The frame holds the screw and sliding nut that drive a crawler's camera lift, inside the dry body. Origin: front end of the housing neck above, on its underside, middle plane; y back, depth down.
- Neck: 26 wide, y 0 to 61. M2.5 threads in it at x ±10.5, y 2.7 and 57.0.
- Screw axis at depth 9.5. Front journal in a 6×8×6 bush. At the rear a 14 mm collar, 4.4 long, runs between a 0.5 mm washer and an 8×16×5 thrust bearing.
- Nut: 16 wide, 29 long, underside at depth 16.5. It must stop dead at y 5.0 and 54.7; these are the lift's end stops.
- Motor plate on the rear face at y 67.5: 16 mm pilot, 1 mm long; M2.5 screws at ±10.3 across, ±8.6 up and down from the screw axis.
- Load: 444 N along the screw, 162 N pressing the nut down.
- Parts below reach up to depth 21.5.
- The lid's ceiling round the neck lies 2.2 above the neck's underside.
- The drive is assembled on the bench. 200 needed yearly.

One piece has to hold both screw bearings in line, guide the nut and stop it, so I mill it from a single aluminium block, 27 × 70 mm. Both screw seats are cut from the motor's end in one clamping.

The slot between the end blocks is the nut's exact travel plus its length, so the blocks are the end stops. The nut slides on the slot's floor, which takes the 162 N off the screw: 0.35 MPa under the nut. The floor is 4.5 mm thick, as much as the parts below allow with some air.

The 444 N would otherwise reach the housing through four M2.5 screws in clearance holes. Two lips, 1.8 mm high, hook over the ends of the neck and take it at about 11 MPa. Even if the screws took none of the bending, the floor would see about 100 MPa.

The rear seat is 11 mm deep: washer, collar with 0.1 mm play, bearing and pilot.

The model, in OpenSCAD:

```openscad
// Screw frame. Built up on the bench, then screwed under the lift housing; its two lips take the thrust.
//
// z points up. The brief's origin, the neck's front end on its underside, lies here at y 19.5, z 101.

$fn = 96;
eps = 0.01;

SCREW_SIZE = 2.5;    // thread of the frame's and the lift plate's screws
THREAD_PITCH = 0.45;
CLEARANCE = 2.9;
SUNK_HEAD = 2.24;    // head diameter of a countersunk screw, in thread diameters
DRILL_POINT = 140;
LEAD_IN = 0.5;
HALF = 40;
LIFT_POSE = 31;
SHAFT_Y = 50;
BUSH_D = 8;
NECK_Y = [19.5, 80.5];
NECK_BOTTOM = 101;
RACK_MODULE = 1.5;
SECTOR_TEETH = 24;
SECTOR_R = RACK_MODULE * SECTOR_TEETH / 2;
SCREW_D = 8;
SCREW_Z = 91.5;
NUT_L = 29;
NUT_BOTTOM = 84.5;
LIFT_STOP = 66;
// forward from SHAFT_Y, where its middle stands with the lift at LIFT_POSE
NUT_TRAVEL = [for (angle = [0, LIFT_STOP]) round(100 * SECTOR_R * (angle - LIFT_POSE) * PI / 180) / 100];
// its ends are the lift's hard stops
NUT_ROOM = [SHAFT_Y - NUT_TRAVEL[1] - NUT_L / 2, SHAFT_Y - NUT_TRAVEL[0] + NUT_L / 2];
FRAME_HALF = 13.5;
FRAME_Y = [17, 87];
FRAME_BOTTOM = 80;
FRAME_LIP = 102.8;
FRAME_SCREWS = [for (y = [NUT_ROOM[0] - 2.3, NUT_ROOM[1] + 2.3], s = [-1, 1]) [s * 10.5, y]];
THRUST_FLOOR = 76;
THRUST_BEARING = [8, 16, 5];
LIFT_PLATE_SCREWS = [for (s = [-1, 1], e = [-1, 1]) [s * 10.3, e * 8.6]];

// Rotations that turn +z to the way a face looks
DOWN = [180, 0, 0];
BACK = [-90, 0, 0];
FRONT = [90, 0, 0];

// A block between two y and two z, centred on x.
module block(half, y, z0, z1) {
    translate([-half, y[0], z0])
        cube([2 * half, y[1] - y[0], z1 - z0]);
}

// Holes of the profile [radius, depth] at points of a face that looks along way.
module holes(points, way, profile) {
    last = profile[len(profile) - 1];
    section = concat(
        [[0, eps], [profile[0][0], eps]],
        [for (p = profile) [p[0], -p[1]]],
        last[0] > 0 ? [[0, -last[1]]] : []
    );
    for (p = points)
        translate(p)
            rotate(way)
                rotate_extrude()
                    polygon(section);
}

function drill_point(d, depth) =
    [[d / 2, depth], [0, depth + d / 2 / tan(DRILL_POINT / 2)]];

module drilled(points, way, d, depth) {
    holes(points, way, [[d / 2, 0], [d / 2, depth]]);
}

// A seat with a lead-in.
module bored(points, way, d, depth) {
    holes(points, way, [[d / 2 + LEAD_IN, 0], [d / 2, LEAD_IN], [d / 2, depth]]);
}

// A blind thread; the tap drill goes 1.6 pitches deeper.
module tapped(points, way, depth) {
    core = SCREW_SIZE - THREAD_PITCH;
    holes(points, way, concat(
        [[SCREW_SIZE / 2, 0], [SCREW_SIZE / 2, depth], [core / 2, depth]],
        drill_point(core, depth + 1.6 * THREAD_PITCH)
    ));
}

module countersunk(points, way, depth) {
    head = SUNK_HEAD * SCREW_SIZE / 2;
    hole = CLEARANCE / 2;
    holes(points, way, [[head, 0], [hole, head - hole], [hole, depth]]);
}

module frame() {
    front = FRAME_Y[0];
    back = FRAME_Y[1];
    a = NUT_ROOM[0];
    b = NUT_ROOM[1];
    lips = [NECK_Y[0] - 0.03, NECK_Y[1] + 0.03];

    difference() {
        block(FRAME_HALF, FRAME_Y, FRAME_BOTTOM, FRAME_LIP);
        block(HALF, lips, NECK_BOTTOM, FRAME_LIP + eps);
        block(HALF, NUT_ROOM, NUT_BOTTOM, FRAME_LIP + eps);
        bored([[0, front, SCREW_Z]], FRONT, BUSH_D, a - front + eps);
        bored([[0, back, SCREW_Z]], BACK, THRUST_BEARING[1] + 0.03, back - THRUST_FLOOR);
        drilled([[0, back, SCREW_Z]], BACK, SCREW_D + 0.5, back - b + eps);
        tapped([for (p = LIFT_PLATE_SCREWS) [p[0], back, SCREW_Z + p[1]]], BACK, 5.7);
        countersunk([for (p = FRAME_SCREWS) [p[0], p[1], FRAME_BOTTOM]], DOWN, NECK_BOTTOM - FRAME_BOTTOM + eps);
    }
}

frame();
```
